Three electronic units ride in the tail of a drone's body and must come out together for service. Design what carries them.

Take as datum the midpoint between two M3 threads, 112 mm apart, in the undersides of two fixed blocks. A bulkhead 18 mm behind it has a window 104 wide, from 26 below the blocks' undersides to 34 above. The next bulkhead's front face is 140 mm behind the datum. It is 3 mm thick, with a slot 30.4 wide and 3.4 high, centred 1.5 mm below the blocks' undersides. The assembly slides in from the front.

The units, width × length × height, each have two M3 threads in the base, on a diagonal through its middle. Looking at the base with its length upright, the diagonal runs from top right to bottom left on the receiver, and from top left to bottom right on the other two:
- receiver 44 × 70 × 11, 45 g, threads 28 × 52 apart
- radio 44 × 50 × 12, 38 g, threads 30 × 36 apart
- motor controller 40 × 76 × 18, 75 g, threads 30 × 36 apart

A hard landing gives 8 g. One per aircraft, 100 a year.

Everything here is flat except the units, so one laser-cut sheet of 3 mm plywood does the job, and its thickness suits the slot.

Receiver and radio lie side by side on top. The controller hangs below, further aft. The stack then reaches 21 mm below the blocks' undersides and 12 above, inside the window. The body of the sheet is 94 mm wide, which leaves 5 mm each side as it slides through. Only the two front ears are wider, 124 mm over both, and they stay ahead of the first bulkhead.

Behind receiver and radio the sheet narrows to a 42 mm tongue, which the controller reaches under, and then to a 30 mm tenon, which enters the slot dry. Its corners are chamfered 1.5 mm to find the way in. Two screws at the ears finish the fixing.

At 8 g the units weigh 12.4 N. Even with all of that at mid-span, the tongue would see 12.4 × 140 / 4 / 58 = 7.5 MPa. Two windows lighten the sheet under receiver and radio.

CAD program (FreeCAD, mm):

```python
"""Drawer.

x runs across, y aft, z up from the middle of the sheet's thickness; the datum between the blocks' threads is at (0, 60, 1.5)."""

import FreeCAD as App
import Part
from FreeCAD import Vector

PLY = 3  # birch plywood of the sheet and of the aft bulkhead
SHUT = 0.3  # gap between the tongue's end and the aft bulkhead
AFT_BULKHEAD_Y = 200
BLOCK_X = 56
EAR = 12
DRAWER_EAR = 60
DRAWER_HALF, DRAWER_BACK, TONGUE_HALF, TONGUE_TENON = 47, 160, 21, 30
RECEIVER = (44, 70, 11)
RADIO = (44, 50, 12)
UNIT_X = 24
UNIT_FRONT = 82
PUSHER_ESC_Y = 156
RECEIVER_TAPS = [(14, -26), (-14, 26)]
UNIT_TAPS = [(-15, -18), (15, 18)]


def plate(outline, windows=(), holes=(), thickness=PLY):
    """A flat piece: windows (x, y, width, height, radius) and holes (x, y, diameter)."""
    points = [Vector(x, y, -thickness / 2) for x, y in outline]
    piece = Part.Face(Part.makePolygon(points + points[:1])).extrude(Vector(0, 0, thickness))
    tools = []
    for x, y, w, h, r in windows:
        window = Part.makeBox(w, h, thickness, Vector(x - w / 2, y - h / 2, -thickness / 2))
        upright = [e for e in window.Edges if abs(e.CenterOfMass.z) < 0.01]
        tools.append(window.makeFillet(r, upright))
    for x, y, d in holes:
        tools.append(Part.makeCylinder(d / 2, thickness + 2, Vector(x, y, -thickness / 2 - 1)))
    return piece.cut(tools) if tools else piece


RECEIVER_AT, RADIO_AT = (-UNIT_X, UNIT_FRONT + RECEIVER[1] / 2), (UNIT_X, UNIT_FRONT + RADIO[1] / 2)
UNIT_SCREWS = [(x0 + x, y0 + y) for (x0, y0), holes in ((RECEIVER_AT, RECEIVER_TAPS), (RADIO_AT, UNIT_TAPS)) for x, y in holes]
ESC_SCREWS = [(-x, PUSHER_ESC_Y + y) for x, y in UNIT_TAPS]

tip = AFT_BULKHEAD_Y + PLY + 1.5
ear_end = BLOCK_X + EAR / 2
side = [
    (ear_end, DRAWER_EAR - EAR / 2),
    (ear_end, DRAWER_EAR + EAR / 2),
    (DRAWER_HALF, DRAWER_EAR + EAR / 2),
    (DRAWER_HALF, DRAWER_BACK),
    (TONGUE_HALF, DRAWER_BACK),
    (TONGUE_HALF, AFT_BULKHEAD_Y - SHUT),
    (TONGUE_TENON / 2, AFT_BULKHEAD_Y - SHUT),
    (TONGUE_TENON / 2, tip - 1.5),  # leads the dry tenon into the aft bulkhead
    (TONGUE_TENON / 2 - 1.5, tip),
]
outline = side + [(-x, y) for x, y in reversed(side)]
screws = [(-BLOCK_X, DRAWER_EAR), (BLOCK_X, DRAWER_EAR), *UNIT_SCREWS, *ESC_SCREWS]

result = plate(outline, [(-28, 108, 20, 44, 8), (28, 101, 20, 28, 8)], [(x, y, 3.4) for x, y in screws])

# round the ears and the back corners
for radius, corners in ((3, side[:2]), (4, [side[3]])):
    edges = [
        e
        for e in result.Edges
        if any(Vector(abs(e.CenterOfMass.x), e.CenterOfMass.y, e.CenterOfMass.z).distanceToPoint(Vector(x, y, 0)) < 0.01 for x, y in corners)
    ]
    result = result.makeFillet(radius, edges)

Part.show(result)
```
